A gantry loader stands on two columns, and each needs a base on a concrete floor. Datum: the middle of the column shaft's front face, y towards the back.

- The column's foot, 320 × 760 mm, is centred on the datum. It stands above the base on four M20 jack screws with 68 mm pads, at x ±55, y ±335.
- Four M20 studs at x ±120, y ±290 pull it down. They reach 35 mm into the base.
- Blocks for side screws, 35 × 70 mm, are welded on from x ±172 outwards, centred at y ±335.
- Four M20 bonded anchors hold the base; their nuts must be reachable.
- It carries about 16 kN. Of this, 5 kN hangs 730 mm in front of the datum and must stand over the base.
- Along x it may reach 550 mm towards the other column and 650 mm away from it.
- 80 a year.

The forward load sets the length. The plate runs from 870 mm in front of the datum to 550 mm behind it, so the load at 730 mm stands 140 mm inside its front edge and doesn't lift the rear anchors. At 720 mm wide it reaches 360 mm to each side, inside both limits.

I flame cut it from 40 mm S235. That thickness gives the studs their 35 mm of thread, 1.75 diameters, and keeps their ends 5 mm off the concrete. The stud holes are tapped right through.

The anchors go through 22 mm holes at x ±150, y −600 and +480. Both rows lie outside the foot, by 220 mm in front and 100 mm behind, so a spanner reaches every nut with the column standing. The top needs no machining, since the jack screws do the levelling.

The model, in CadQuery:

```python
"""Floor plate."""

import cadquery as cq

FLOOR_W, FLOOR_L, FLOOR_T, FLOOR_Y = 720, 1420, 40, -160
ANCHOR_X = 150
ANCHOR_YS = (-600, 480)
STUD_X = 120
STUD_Y = 290
CLEAR = {3: 3.4, 4: 4.5, 5: 5.5, 6: 6.6, 8: 9, 10: 11, 12: 13.5, 16: 17.5, 20: 22}
CORNER_R = 5


def pair(half, centre=0):
    return (centre - half, centre + half)


def grid(xs, ys):
    return [(x, y) for x in xs for y in ys]


result = (
    cq.Workplane("XY")
    .center(0, FLOOR_Y)
    .rect(FLOOR_W, FLOOR_L)
    .extrude(FLOOR_T)
    .edges("|Z")
    .fillet(CORNER_R)
    .cut(
        cq.Workplane("XY")
        .pushPoints(grid(pair(ANCHOR_X), ANCHOR_YS))
        .circle(CLEAR[20] / 2)
        .extrude(FLOOR_T)
    )
    .cut(
        cq.Workplane("XY")
        .pushPoints(grid(pair(STUD_X), pair(STUD_Y)))
        .circle(20 / 2)
        .extrude(FLOOR_T)
    )
)
```
